Round lids are needed for the sides of a robot's knees. Each hides the screws below it and has to come off by hand for service, many times, without a tool of its own.

The seat is a flat recess in a printed plastic guard, 70.4 mm across and 2 mm deep. In its centre is a plain bore of 28 mm, 6 mm long from the recess's floor, open at the inner end. At least 3 mm is free behind that end, except in the middle, where a washer 19 mm across comes within 0.5 mm of it. The lid may stand up to 2 mm proud of the guard.

Loads are only handling and the shaking of a walking machine. Indoors, painted. Four per robot, 600 a year.

A lid that opens often and hides screws shouldn't need screws itself, so this one snaps in.

- The disc is 70 mm across and 4 mm thick, with a 0.5 mm chamfer. It stands 2 mm proud, which is allowed, and has a slot in its rim for a nail or a screwdriver: 15 mm wide, 2 mm deep and 1 mm high, from the guard's face up. A plain 3 mm disc with a 1 mm chamfer couldn't be lifted: the chamfer would take up all of the 1 mm that stands proud and slope away from a fingernail, and the gap round the rim is only 0.2 mm. The lid goes in with its slot to the rear, where the thigh's cover leaves room for a screwdriver.
- Three fingers, 6 mm wide and 1 mm thick, reach through the 28 mm bore. Behind it their tips widen to 28.9 mm.
- The tips have ramps on both sides, so they slide in and can also be prised out.
- Each finger bends in by 0.45 mm. It is cut from a ring, so its section is bowed, and its outer face, which is stretched, lies 0.61 mm from the neutral axis. Over 6.5 mm of length that strains it by 3 × 0.61 × 0.45 / 6.5² = 1.9 %, which PA12 stands repeatedly. Tips of 29.3 mm would bend it in by 0.65 mm and strain it by 2.8 %, too much for printed PA12 to take many times at a sharp root.

Printing in nylon powder suits the undercut tips, and disc and fingers come out as one piece without tooling.

The part in CadQuery (millimetres):

```python
"""Knee cap. It prises off for the screws beneath: three fingers, with ramps both ways, snap into the guard."""

import cadquery as cq

KNEE_CAP_D = 70

CAP_SOCKET = 28, 6  # bore and length of the sleeve that a knee cap snaps into
CAP_SLOT = 15, 2, 1  # in the rim, for a nail or a screwdriver: width, depth, height

d, neck = CAP_SOCKET[0] - 0.2, -CAP_SOCKET[1]
section = [
    (d / 2 - 1, 0),
    (d / 2, 0),
    (d / 2, neck),
    (d / 2 + 0.55, neck - 0.5),
    (d / 2 + 0.55, neck - 1),
    (d / 2 - 0.2, neck - 3),
    (d / 2 - 1, neck - 3),
]
sectors = (
    cq.Workplane("XY", origin=(0, 0, neck - 3))
    .polarArray(d / 2, 0, 360, 3)
    .rect(6, 6)
    .extrude(3 - neck)
)
fingers = (
    cq.Workplane("XZ")
    .polyline(section)
    .close()
    .revolve(360, (0, 0, 0), (0, 1, 0))
    .intersect(sectors)
)

wide, deep, high = CAP_SLOT
slot = (
    cq.Workplane("XY", origin=(KNEE_CAP_D / 2, 0, 2))  # level with the guard's face
    .rect(2 * deep, wide)
    .extrude(high)
)

cap = (
    cq.Workplane("XY")
    .circle(KNEE_CAP_D / 2)
    .extrude(4)
    .edges(">Z")
    .chamfer(0.5)
    .union(fingers)
    .cut(slot)
)

result = cap
```
